Branches, snow and rain fall on the valves at the top of a felling head, and this cover keeps them off. Positions are from the saw spindle and the head's underside, front toward -y. The cover joins two side sheets whose inner faces are at x ±297; it reaches back to y 300 and down to height 620 there. The valves stand up to height 958 between y -55 and 45. A beam passes overhead with its underside at 1,035. The beam's leg comes down behind the column from y 145 rearward, 220 mm wide plus a pin head that stands out 16 mm on the left, and the head tilts forward away from it by 95°. Within the leg's width stands the tilt cylinder, whose port block reaches forward to y 136 at the height of the cover's top. The column's two side plates, 280 mm over their outer faces, run out past y 300 up to height 674. In front, stems stand in a pocket with its back at y -137 for x -60 to 60 and flanks out to (±115, -185); they must not catch the cover. The side sheets turn 45° inward at the front corners. Yearly need: 60.

A single 3 mm sheet of mild steel, laser cut and folded three times, covers back, top and front. The folds stiffen it, and S235 takes the 3 mm inside radius. It is welded between the side sheets at 594 mm width.

The flat top lies at 995 mm. Its underside clears the valves by 34 mm, and the beam passes 40 mm above. From there the sheet slopes down to the front at about 47°, so snow and twigs slide off, and down to the rear wall.

A slot 290 mm wide runs from y 110 back through the slope and the rear wall. It leaves 35 mm in front of the leg, 26 mm in front of the cylinder's port block and about 19 mm beside the pin head, and the gap grows as the head tilts. The tightest place is beside the column's side plates, with 5 mm on each side; they stand still against the cover. The front edge is notched 8 mm behind the stem pocket, so stems touch the column and not the thin sheet. The front corners are cut to follow the side sheets.

The part in CadQuery (millimetres):

```python
"""Hood roof."""

import math
import cadquery as cq

SIDES = (1, -1)  # left, right
POCKET = ((60, -137), (115, -185))
SHELF_Z = 620
HOOD_X = 300
HOOD_T = 3
HOOD_SLOT_X = 145
ROOF = ((300, SHELF_Z), (300, 800), (125, 995), (-65, 995), (-175, 875))
HOOD_SETBACK = 8
BEAM_TOP = 1140


def polar(r, angle, about=(0, 0)):
    return about[0] + r * math.cos(math.radians(angle)), about[1] + r * math.sin(math.radians(angle))


def heading(a, b):
    return math.degrees(math.atan2(b[1] - a[1], b[0] - a[0]))


def behind(path, t):
    """The back corners of bent sheet. The metal lies left of the path."""
    lefts = [cq.Vector(*polar(1, heading(a, b) + 90)) for a, b in zip(path, path[1:])]
    back = []
    for corner, n0, n1 in zip(path, lefts[:1] + lefts, lefts + lefts[-1:]):
        p = cq.Vector(*corner) + (n0 + n1) * (t / (1 + n0.dot(n1)))
        back.append((p.x, p.y))
    return back


def round_bends(body, corners, radius):
    """Round the edges along X that pass through the (y, z) corners."""
    points = [cq.Vector(0, *c) for c in corners]
    return (
        body.edges("|X")
        .filter(lambda e: any((e.Center() - p).Length < 0.01 for p in points))
        .fillet(radius)
    )


inside, rise = HOOD_X - HOOD_T, heading(ROOF[4], ROOF[3])
slope = cq.Plane(origin=(0, *ROOF[3]), xDir=(1, 0, 0), normal=(0, *polar(1, rise + 90)))
start, long = -6.5, math.dist(ROOF[3], ROOF[4])

back = behind(ROOF, HOOD_T)
roof = cq.Workplane("YZ").polyline([*ROOF, *reversed(back)]).close().extrude(inside, both=True)
roof = round_bends(roof, ROOF[1:-1], 2 * HOOD_T)
roof = round_bends(roof, back[1:-1], HOOD_T)

# the corners follow the side sheets, which turn inward here
for s in SIDES:
    corner = (
        cq.Workplane(slope)
        .polyline([
            (s * inside, start),
            (s * (inside - (long + start) * math.cos(math.radians(rise))), -long),
            (s * inside, -long),
        ])
        .close()
        .extrude(-HOOD_T)
    )
    roof = roof.cut(corner)

# the front edge stands back from the stem pocket
(back_x, back_y), (mouth_x, mouth_y) = [
    (x, (y + HOOD_SETBACK - ROOF[3][0]) / math.cos(math.radians(rise))) for x, y in POCKET
]
pocket = (
    cq.Sketch()
    .polygon([
        (mouth_x, mouth_y),
        (back_x, back_y),
        (-back_x, back_y),
        (-mouth_x, mouth_y),
        (mouth_x, mouth_y),
    ])
    .vertices(">Y")
    .fillet(12)
    .reset()
)
roof = roof.cut(cq.Workplane(slope).placeSketch(pocket).extrude(-HOOD_T))

# the beam's leg swings in this slot
slot = (
    cq.Workplane("XY")
    .box(2 * HOOD_SLOT_X, 400, BEAM_TOP, centered=(True, False, False))
    .edges("|Z")
    .fillet(10)
    .translate((0, ROOF[2][0] - 15, 0))
)
result = roof.cut(slot)
```
